- One pole of a robot's charging contact: two per robot, 600 a year.
- The dock presses a sprung contact on it, 20 mm wide and 12 mm high, with 25 N and 60 A. The contact lands within 25 mm sideways and 5 mm in height of the middle.
- The poles sit 40 mm apart, one over the other, and need at least 12 mm between them.
- Datum: the nose cover's outer face. The contact face must stand proud of it. An insulating block behind the cover supports the piece 8 mm behind the datum.
- From behind, two M4 screws enter by 6 mm, 30 mm each side of the middle. The cable's lug is held by an M5 screw that enters by 5.8 mm, 6 mm off the middle.
- The front must stay unbroken. Wet floors, frequent docking.

The contact can reach 35 mm sideways and 11 mm up or down. A strip of 96 × 25 mm with round ends is at full height for 35.5 mm each side, so the contact always lands whole. Two strips 40 mm apart leave 15 mm between them.

Copper keeps the joint cool and is left bare, since a coating would wear off or insulate. The cable's lug sits directly on it.

It is 10 mm thick: 2 mm proud of the cover and 8 mm back to the block. That depth also holds the threads. All three holes are blind, 8.5 mm deep, and leave 1.5 mm of copper behind the contact face. They need flat-bottomed drills, because an ordinary drill's point would nearly break through.

The outline is laser-cut from plate, then drilled and tapped from behind.

The model, in CadQuery:

```python
"""Charging strip. The datum, the nose cover's outer face, lies at x = -880 (NOSE_X); x points back into the robot, and y and z run sideways and up from the strip's middle."""

import cadquery as cq

LEFT, RIGHT = SIDES = (-1, 1)
NOSE_X = -880
CONTACT = (96, 25)
LUG_SCREW_Y = -6

CONTACT_SCREWS = [(side * 30, 0) for side in SIDES]
CABLE_LUGS = [(LUG_SCREW_Y, 0)]  # on the copper itself

CONTACT_THREAD = 8.5  # depth of the blind holes

strip = (
    cq.Workplane("YZ", origin=(NOSE_X - 2, 0, 0))
    .slot2D(*CONTACT)
    .extrude(10)
    .faces(">X")
    .workplane(origin=(NOSE_X + 8, 0, 0))
    .pushPoints(CONTACT_SCREWS)
    .hole(4, CONTACT_THREAD)
    .faces(">X")
    .workplane(origin=(NOSE_X + 8, 0, 0))
    .pushPoints(CABLE_LUGS)
    .hole(5, CONTACT_THREAD)
)

result = strip
```
